- Last panel of a toy robot's folded body: it closes front, top and upper back, and gives access to the batteries. A child fits it with double-sided tape.
- Datum: on the body's underside, midway across it and midway between the wheel axles, 75.5 behind the body's front; x left, y back, z up, in mm.
- Side walls: outer faces x ±36. Their tape flaps lie 0.55 inside the line (y, z) (−75.5, 0), (−75.5, 48.5), (−53, 114.5), (19, 114.5), (49.5, 68.5), rounded to about 40 radius at the second point.
- Back wall: outer face y 49.5, doorway 56 wide, sill at z 21, open above.
- Lifting bar: passes the top at x −14.2, y −27. It is 14 along y and 2 thick with a 1.2 rib, slides 10 and leans up to 1.5.
- A head of about 17 g is taped on top.
- The cells are 50.5 long and changed many times, without tools.
- 50,000 a year.

One strip of 0.5 mm printed card can follow the whole outline, so front, top and back need no joints between them. It is cut and creased on a steel-rule die. At the chest it bends round a 40 mm radius instead of a crease, as the side walls do.

The end of the strip is the battery flap. It is 64 mm wide and laps the 56 mm doorway by 4 mm on each side, so the back wall stops it. Its crease lies above the doorway and serves as the hinge. A 30 mm tongue at the bottom springs over the sill and dips 15° behind it, which keeps the flap shut without a separate catch. The lower corners are cut away for a fingertip.

In the top a 10 × 22 mm hole lets the bar through. It leaves 4 mm fore and aft and at least 2.8 mm sideways, more than the bar's lean. The crease will soften with use, so the flap is the first place to wear.

The part in FreeCAD (millimetres):

```python
"""Closing panel."""

import FreeCAD as App
import Part
from FreeCAD import Vector
from math import cos, degrees, radians, sin, tan

WHEELBASE = 76
FRONT_Y = -WHEELBASE / 2
END_PLAY = 0.2
CRANK_X = 11
BOX_HALF = 13
BLADE_T = 2
BLADE_X = -BOX_HALF - END_PLAY - BLADE_T / 2
BAR_Y = FRONT_Y + CRANK_X
CARD = 0.5
CREASE = 0.5
FLAP = 8
BODY_HALF = 36
BODY_H = 114.5
BODY_FRONT, BODY_BACK, NECK_FRONT, NECK_BACK = -75.5, 49.5, -53, 19
KNEE_H, KNEE_R, HUMP_H = 48.5, 40, 68.5  # where chest and back begin to slope
DOOR_HALF = 28
DOOR_SILL = 21
DOOR_LAP = 4
TONGUE_W, TONGUE_DIP, TONGUE_PRESS, DOOR_CORNER = 30, 15, 0.2, 12
NECK_HOLE = (10, 22)

X_AXIS = Vector(1, 0, 0)


def flat(*edge):
    """A flat face of the card, given by the (x, point of the side view) corners of its outer side at +x."""
    near_edge = [Vector(x, p.y, p.z) for x, p in edge]
    far_edge = [Vector(-x, p.y, p.z) for x, p in edge]
    inward = (edge[-1][1] - edge[0][1]).normalize().cross(X_AXIS)
    outline = Part.makePolygon(near_edge + far_edge[::-1] + near_edge[:1])
    return Part.Face(outline).extrude(inward * CARD)


def setback(before, corner, after, radius=CREASE):
    """How far from the corner a crease begins and ends."""
    return (radius + CARD) * tan((corner - before).getAngle(after - corner) / 2)


def crease(half, before, corner, after, radius=CREASE):
    """The bend at a corner of the side view, and the points where it begins and ends."""
    way = (corner - before).normalize()
    onward = (after - corner).normalize()
    inward = way.cross(X_AXIS)
    length = setback(before, corner, after, radius)
    start, end = corner - way * length, corner + onward * length
    a, b = start - X_AXIS * half, start + X_AXIS * half
    section = Part.Face(Part.makePolygon([a, b, b + inward * CARD, a + inward * CARD, a]))
    bend = section.revolve(start + inward * (radius + CARD), -X_AXIS, degrees(way.getAngle(onward)))
    return bend, start, end


DOOR_Y = BODY_BACK + CARD  # the flap lies on the outside of the back wall, which stops it
DOOR_TOP = HUMP_H - (DOOR_Y - BODY_BACK) * (BODY_H - HUMP_H) / (BODY_BACK - NECK_BACK)


def closing_panel_card():
    toe = Vector(0, BODY_FRONT, 0)
    knee = Vector(0, BODY_FRONT, KNEE_H)
    neck = Vector(0, NECK_FRONT, BODY_H)
    nape = Vector(0, NECK_BACK, BODY_H)
    hump, half = Vector(0, DOOR_Y, DOOR_TOP), DOOR_HALF + DOOR_LAP
    corner = Vector(0, DOOR_Y, DOOR_SILL + DOOR_CORNER)
    sill = Vector(0, DOOR_Y, DOOR_SILL + 2 * CARD * tan(radians(TONGUE_DIP)) - TONGUE_PRESS)
    tip = sill - Vector(0, cos(radians(TONGUE_DIP)), sin(radians(TONGUE_DIP))) * FLAP

    # half widths of door and tongue where the crease between them begins and ends
    mitre = min(FLAP, TONGUE_W / 4)
    sill_setback = setback(hump, sill, tip)
    door_end = TONGUE_W / 2 + sill_setback * (half - TONGUE_W / 2) / (corner.z - sill.z)
    tongue_start = TONGUE_W / 2 - sill_setback * mitre / FLAP

    knee_bend, knee_start, knee_end = crease(BODY_HALF, toe, knee, neck, KNEE_R)
    neck_bend, neck_start, neck_end = crease(BODY_HALF, knee, neck, nape)
    nape_bend, nape_start, nape_end = crease(BODY_HALF, neck, nape, hump)
    hump_bend, hump_start, hump_end = crease(half, nape, hump, sill)
    sill_bend, sill_start, sill_end = crease(tongue_start, hump, sill, tip)

    # chest, and the front below it
    front = flat((BODY_HALF, toe), (BODY_HALF, knee_start))
    chest = flat((BODY_HALF, knee_end), (BODY_HALF, neck_start))
    top = flat((BODY_HALF, neck_end), (BODY_HALF, nape_start))
    back = flat((BODY_HALF, nape_end), (BODY_HALF, hump_start))
    # battery flap, its corners cut for a finger
    door = flat((half, hump_end), (half, corner), (door_end, sill_start))
    # its tongue springs over the sill and dips behind it
    tongue = flat((tongue_start, sill_end), (TONGUE_W / 2 - mitre, tip))

    return front.multiFuse([
        knee_bend, chest, neck_bend, top, nape_bend, back,
        hump_bend, door, sill_bend, tongue,
    ]).removeSplitter()


neck_hole = Part.makeBox(
    *NECK_HOLE, 4 * CARD,
    Vector(BLADE_X - NECK_HOLE[0] / 2, BAR_Y - NECK_HOLE[1] / 2, BODY_H - 2 * CARD),
)

result = closing_panel_card().cut(neck_hole)
Part.show(result)
```
